This cover keeps dust and drizzle off the autopilot on top of a drone's body and off the power board inside it. It stands on a flat plate. Measured from the plate's centre, the plate has M2.5 threads at 92 mm to each side and 55 mm fore and aft (four), and at 91 mm straight ahead and behind (two). The opening to be covered is 90 mm square, with a 74 mm wide extension reaching 79 mm ahead. Over it lies a mounting plate 104 mm square and 1.5 mm thick, with an autopilot 80 x 60 mm and 20 mm tall in its middle. Nothing loads the cover but air and handling, and users take it off in the field. We need 300 a year.

At 300 a year an injection mould isn't repaid, so I form the cover from 2 mm ABS sheet over one raised tool, then trim and drill it on the router. The sheet thins to about 1.5 mm in the walls and 1.7 mm in the rim.

The walls stand 86 mm from the centre, outside the opening's 79 mm, with the corners cut off. They lean in by 3° so that the cover leaves the tool, and the upper edges are rounded to 3 mm. The roof is 32.5 mm high over a flat 82 mm square, which leaves 29.5 mm above the mounting plate for the 20 mm autopilot. From there it slopes down to 20 mm at the walls and sheds water.

A bead runs round the foot. The narrow rim widens into six lugs, only where the screws are. They reach 4.2 mm past the screws' centres, and each has a 2.7 mm hole.

The part in FreeCAD (millimetres):

```python
"""Cover."""

import math
import FreeCAD as App
import Part
from FreeCAD import Vector

M25 = 2.5
CLEAR = {M25: 2.7}
COVER_HALF, COVER_CORNER, COVER_TOP = 86, 53.5, 41
COVER_EAVES, COVER_H, COVER_WALL, COVER_R = 20, 32.5, 1.5, 3
COVER_DRAFT = 3  # walls lean in for the forming tool
BEAD_W, BEAD_H, RIM_W, RIM_T, LUG_R = 1.3, 4, 2.3, 1.7, 4.2
SEAT_W, SEAT_FRONT, SEAT_BACK, SEAT_DEPTH = 14, -77, -61, 1
THUMB_SCREWS = [(x * 92, y * 55) for x in (-1, 1) for y in (-1, 1)]
COVER_SCREWS = [(0, -91), (0, 91)]


def turned(x, y, angle):
    a = math.radians(angle)
    return x * math.cos(a) - y * math.sin(a), x * math.sin(a) + y * math.cos(a)


def outline(corners, z=0):
    """A polygon through corners (x, y) or (x, y, radius)."""
    points = [Vector(c[0], c[1], z) for c in corners]
    starts, ends, arcs = [], [], []
    for i, c in enumerate(corners):
        p = points[i]
        if len(c) > 2:
            u = (points[i - 1] - p).normalize()
            v = (points[(i + 1) % len(points)] - p).normalize()
            half_angle = u.getAngle(v) / 2
            reach = c[2] / math.tan(half_angle)
            middle = p + (u + v).normalize() * (c[2] / math.sin(half_angle) - c[2])
            starts.append(p + u * reach)
            ends.append(p + v * reach)
            arcs.append(Part.Arc(starts[-1], middle, ends[-1]).toShape())
        else:
            starts.append(p)
            ends.append(p)
            arcs.append(None)
    edges = []
    for i in range(len(points)):
        edges.append(Part.LineSegment(ends[i - 1], starts[i]).toShape())
        if arcs[i]:
            edges.append(arcs[i])
    return Part.Wire(edges)


def both_sides(half):
    """The corners of one side, then their mirror image about the x axis."""
    return [*half, *[(c[0], -c[1], *c[2:]) for c in reversed(half)]]


def holes(points, d, depth):
    return [Part.makeCylinder(d / 2, depth, Vector(x, y, 0)) for x, y in points]


def cover_plan(grow):
    half, corner = COVER_HALF + grow, COVER_CORNER + grow * math.tan(math.radians(22.5))
    return [turned(half, s * corner, a) for a in (0, 90, 180, 270) for s in (-1, 1)]


def drafted(grow, height, radius=None):
    """The cover plan raised to height, its walls leaning in."""
    wires = []
    for z in (0, height):
        lean = z * math.tan(math.radians(COVER_DRAFT))
        corners = cover_plan(grow - lean)
        if radius:
            corners = [(*c, radius - lean) for c in corners]
        wires.append(outline(corners, z))
    return Part.makeLoft(wires, True, True)


def bar(corners, half_length):
    """A prism along x, through corners (y, z)."""
    points = [Vector(-half_length, y, z) for y, z in corners]
    return Part.Face(Part.makePolygon(points + points[:1])).extrude(Vector(2 * half_length, 0, 0))


def cover_form(inset):
    """The cover as a solid: its outside at inset 0, the forming tool at one wall."""
    slope = (COVER_H - COVER_EAVES) / (COVER_HALF - COVER_TOP)
    drop = inset * math.hypot(1, slope)
    walls = drafted(-inset, COVER_H)
    bead = drafted(BEAD_W - inset, BEAD_H - inset, COVER_R + BEAD_W - inset)
    section = both_sides([(0, COVER_TOP + (COVER_H - drop) / slope), (COVER_H - inset, COVER_TOP + (inset - drop) / slope)])
    roof = bar([(y, z) for z, y in section], 2 * COVER_HALF)
    eaves = lambda y: COVER_EAVES + (COVER_HALF + y) * slope - drop
    seat = bar([(SEAT_FRONT, eaves(SEAT_FRONT)), (SEAT_BACK + inset, eaves(SEAT_BACK + inset) - SEAT_DEPTH),
                (SEAT_BACK + inset + 0.5, COVER_H), (SEAT_FRONT, COVER_H)], SEAT_W / 2 + inset)
    form = walls.common(roof).common(roof.rotated(Vector(0, 0, 0), Vector(0, 0, 1), 90)).removeSplitter()
    form = form.makeFillet(COVER_R - inset, [e for e in form.Edges if e.CenterOfMass.z > 1])
    return form.fuse(bead).removeSplitter().cut(seat)


def cover_rim():
    """The trimmed flange, with a lug for each screw."""
    half, corner = cover_plan(RIM_W)[1]
    (x, y), end = THUMB_SCREWS[-1], COVER_SCREWS[-1][1]
    quarter = [(half, y - 2 * LUG_R, 3.2), (x + LUG_R, y - LUG_R, 3.5), (x + LUG_R, y + LUG_R, 4), (half + corner - y - LUG_R, y + LUG_R, 3.2),
               (corner, half, COVER_R + RIM_W), (1.8 * LUG_R, half, 3.2), (0.8 * LUG_R, end + LUG_R, 3)]
    return outline(both_sides([*quarter, *[(-x, y, r) for x, y, r in reversed(quarter)]]))


outside, inside = cover_form(0), cover_form(COVER_WALL)
rim = Part.Face(cover_rim()).extrude(Vector(0, 0, RIM_T))
rim = rim.cut(holes(THUMB_SCREWS + COVER_SCREWS, CLEAR[M25], RIM_T))

result = rim.fuse(outside).removeSplitter().cut(inside).removeSplitter()
Part.show(result)
```
